The crop sprayer stands on two level skids of 16 mm tube with open, sawn ends. Design the foot for these ends.

It closes the tube against mud, and it is the only thing that should touch flat ground. The skid's axis has to stand 14 mm above the ground, and metal fittings further along the skid come down to 2 mm above it. The full machine weighs 15 kg on four feet; a hard landing triples that, to 110 N each. It must stay on when the skid is dragged through stubble, yet come off by hand for replacement. Expect sun, frost, fertiliser and pesticide. Nothing limits its length. 1,200 a year.

Rubber does all of this in one piece: it seals, grips the ground and holds on by its own stretch. I choose EPDM for sun, frost and watery chemicals, and compression-mould it, which is cheap to tool for 1,200 a year.

The bore is 15.4 mm on a 16 mm tube, so it stretches by about 4 % and grips without glue. It is 20 mm deep, enough that a sideways knock doesn't lever it off. Behind it is a floor about 5.5 mm thick, which the tube's sawn edge has to get through before mud enters.

A band 28 mm in diameter puts the skid's axis at 14 mm. It is about 9 mm wide, and over the tube it leaves 6 mm of rubber to take a landing. From there the cap tapers to a thin lip 20 mm across, which stretches easily when it is pushed on. The mould parts at the band's shoulder, so the cap draws out freely.

The model, in build123d:

```python
"""Skid cap, stood on its closed end: z runs along the skid's axis, from the outer face at z = 0 to the lip."""

from build123d import *

DOWN = (Align.CENTER, Align.CENTER, Align.MAX)
CUT = Mode.SUBTRACT
SKID_D = 16
FOOT_D, FOOT_L, FOOT_DEPTH, FOOT_GRIP = 28, 26, 20, 0.6


def turned(profile, axis=Axis.X):
    """A body of revolution from (station, diameter) pairs."""
    with BuildPart() as body:
        with BuildSketch(Plane.XY if axis == Axis.X else Plane.ZX):
            Polygon(*((s, d / 2) for s, d in profile), align=None)
        revolve(axis=axis)
    return body.part


FOOT_PROFILE = [(0.5, 0), (0.5, 14), (0, 15), (0, 20), (1, 22.5), (7, 24), (7, FOOT_D - 1.5), (8, FOOT_D), (17, FOOT_D), (18, FOOT_D - 1.5), (18, 23), (25, 22), (FOOT_L, 20)]

with BuildPart() as cap:
    add(turned([*FOOT_PROFILE, (FOOT_L, 0)], Axis.Z))
    with Locations((0, 0, FOOT_L)):
        Cylinder((SKID_D - FOOT_GRIP) / 2, FOOT_DEPTH, align=DOWN, mode=CUT)

result = cap.part
```
